A ring magnet on the tail of a motor shaft drives both the speed generator and the position sensors. Design the hub that carries it.

Distances run rearward from the shaft's 12 mm shoulder. The seat behind it is 9.98 mm in diameter and ends at 13.5 mm, with an M4 thread in its end. A 3 by 3 by 8 mm key is centred at 6 mm, its top 6.2 mm from the axis. An end washer, 14 mm across, is clamped by the M4 screw.

The magnet is bonded on: bore 17 mm, outside 22.4 mm, length 13 mm. It has to cover the generator's stack, from 1.85 to 9.85 mm, and reach the sensors, which end at 14 mm. The stack's bore is 24 mm. The magnet needs iron behind it. Top speed is 6000 rpm, and the torque is negligible. 3,000 a year.

The hub is also the magnet's back iron, which rules out aluminium and austenitic stainless. I turn it from free-cutting steel bar, ream the bore to 10 mm and broach the keyway, 3 mm wide and 1.4 mm deep, right through.

It is 14 mm long, half a millimetre more than the seat, so the end washer clamps the hub against the shoulder and not the shaft's end. A collar 1 mm thick at the front sets the magnet from 1 to 14 mm, over the whole stack and up to the sensors' far end. The collar is 20 mm across: a 1.5 mm ledge for the magnet, yet well inside its outside diameter.

The magnet's seat is 16.95 mm, which leaves 0.05 mm on the diameter for adhesive. At the keyway's corners 1.9 mm of wall remains, ample where no torque is carried.

The model, in OpenSCAD:

```openscad
// Tacho hub.

$fn = 96;

GLUE = 0.05;
TACHO_HUB_L = 14;
TACHO_HUB_D = 17;
TACHO_COLLAR_D = 20;
TACHO_COLLAR_L = 1;
TACHO_SEAT = 10;
TACHO_KEY = [3, 1.4];  // DIN 6885 A: width, depth in the hub
eps = 0.01;

module keyway(seat, key, play = 0) {
    width = key[0] + play;
    translate([0, -width / 2])
        square([seat / 2 + key[1], width]);
}

TACHO_HUB_OUTLINE = [
    [TACHO_COLLAR_D / 2, 0],
    [TACHO_COLLAR_D / 2, TACHO_COLLAR_L],
    [(TACHO_HUB_D - GLUE) / 2, TACHO_COLLAR_L],
    [(TACHO_HUB_D - GLUE) / 2, TACHO_HUB_L - 0.3],
    [TACHO_HUB_D / 2 - 0.3, TACHO_HUB_L]
];

r = TACHO_SEAT / 2;

module hub() {
    difference() {
        // The half section (radius, z) of a round piece.
        rotate_extrude()
            polygon(concat([[r, 0.3], [r + 0.3, 0]], TACHO_HUB_OUTLINE, [[r, TACHO_HUB_L]]));
        translate([0, 0, -eps])
            linear_extrude(TACHO_HUB_L + 2 * eps)
                keyway(TACHO_SEAT, TACHO_KEY);
    }
}

hub();
```
